A pocket with two microswitches and their wires, on top of an aluminium gear housing, needs a cover through which a turning position disc stays visible. From the shaft axis on the housing's top face, the pocket is a 26.5 mm radius joined to a rectangle from x 10.5 to 56.5 and y 7.5 to 40 mm, with 3.5 mm corners and 12 mm deep; its side wall, from y 5 to 7.5, has two 3.4 mm holes at x 39 and 49, 4.5 mm below the face. The disc is 42 mm across, ends 4 mm above the face, and has a tab 17 mm wide and 2 mm thick at its top, with 3.2 mm radii at its root, reaching 26 mm radius and swinging from 150.8° to 76.3°. It sits in room air at up to 80 °C, and the order is for 200 a year.

The plate is 4 mm thick, so lid and disc end level. A 42.6 mm window leaves 0.3 mm round the disc.

The tab swings in a recess 2.3 mm deep, which leaves 0.3 mm below it and 1.7 mm of plate. The recess runs 27° past both end positions. Half the tab takes about 25° of that at its rounded root.

The outline overlaps the pocket by at least 2 mm all round.

The lid is held from the side. A lug 18 mm long, 6 mm thick and 8 mm deep hangs against the pocket's wall and has two M3 threads that meet the wall's holes. The top then has no screw heads, and the pocket needs no screw posts among the wires. The lug ends at x 53, where the pocket's corner radius begins.

It is milled from 6061 flat bar, lug side first, and anodised black. Being aluminium, it grows with the housing when warm.

The model, in build123d:

```python
"""Lid."""

from math import atan2, cos, degrees, hypot, radians, sin
from build123d import *

def polar(r, angle, centre=(0, 0)):
    return (centre[0] + r * cos(radians(angle)), centre[1] + r * sin(radians(angle)))


PIVOT = (-183, -245)
ARM_ANGLE = degrees(atan2(-PIVOT[1], -PIVOT[0]))
SWING = 74.5
DRIVE_ANGLE = 24
KEY = 180 + DRIVE_ANGLE - ARM_ANGLE  # the way the tab points at the start of its swing
BOX_H = 67
LID_T = 4
TOWER_R = 29
BOX_X = (-6, 61)
BOX_Y = 5
NOSE = 46
DISC_R = 21
TAB_R = 26
TAB_T = 2
LID_CORNER = (58.5, 42)
LID_EDGE = 1
WINDOW_D, TAB_FLOOR = 2 * DISC_R + 0.6, LID_T - TAB_T - 0.3
LID_SCREWS, LUG_H = [(39, BOX_Y, 62.5), (49, BOX_Y, 62.5)], 8
Y = Vector(0, 1, 0)
Z = Vector(0, 0, 1)
STANDING, CUT = (Align.CENTER, Align.CENTER, Align.MIN), Mode.SUBTRACT


def facing(point, way):
    return Plane(point, z_dir=way).location


def drill(points, way, *steps, sink=0):
    """Holes in the part being built; each step is a diameter and its depth, sink a countersink."""
    with Locations(*[facing(p, way) for p in points]):
        for d, depth in steps:
            Cylinder(d / 2, depth, align=STANDING, mode=CUT)
        if sink:
            Cone(sink / 2, 0.5, sink / 2 - 0.5, align=STANDING, mode=CUT)


def rounded(*corners):
    """A polygon whose corners are (x, y) or (x, y, radius)."""
    with BuildSketch() as sketch:
        Polygon(*[c[:2] for c in corners], align=None)
        for x, y, r in (c for c in corners if len(c) == 3):
            fillet(sketch.vertices().sort_by_distance((x, y, 0))[0], r)
    return sketch.sketch


def slab(sketch, z0, z1, mode=Mode.ADD):
    extrude(Pos(Z=z0) * sketch, z1 - z0, dir=Z, mode=mode)


def tower_outline(side=BOX_X[1], nose=NOSE):
    with BuildSketch() as sketch:
        Circle(TOWER_R)
        add(rounded((BOX_X[0], BOX_Y), (side, BOX_Y, 2), (side, nose), (BOX_X[0], nose, 2)))
        inner = sketch.vertices().filter_by(lambda v: abs(hypot(v.X, v.Y) - TOWER_R) < 0.01 and v.Y > 1)
        fillet(inner, 4.5)
    return sketch.sketch


def tab_way():
    """The recess in which the tab of the position disc swings."""
    with BuildSketch() as sketch:
        Polygon((0, 0), *[polar(40, a) for a in (KEY - SWING - 27, KEY - SWING / 2, KEY + 27)], align=None)
        Circle(TAB_R + 0.5, mode=Mode.INTERSECT)
        fillet(sketch.vertices(), 2.2)
    return sketch.sketch


def lug():
    return rounded((35, 7.5, 1), (53, 7.5, 1), (53, 13.5, 1), (35, 13.5, 1))


with BuildPart() as lid:
    slab(tower_outline(*LID_CORNER), 0, LID_T)
    chamfer(lid.edges().group_by(Axis.Z)[-1], LID_EDGE)
    slab(lug(), -LUG_H, 0)
    drill([(0, 0)], Z, (WINDOW_D, LID_T))
    slab(tab_way(), TAB_FLOOR, LID_T, CUT)
    drill([(x, y, z - BOX_H) for x, y, z in LID_SCREWS], Y, (3, 10))  # M3

result = lid.part
```
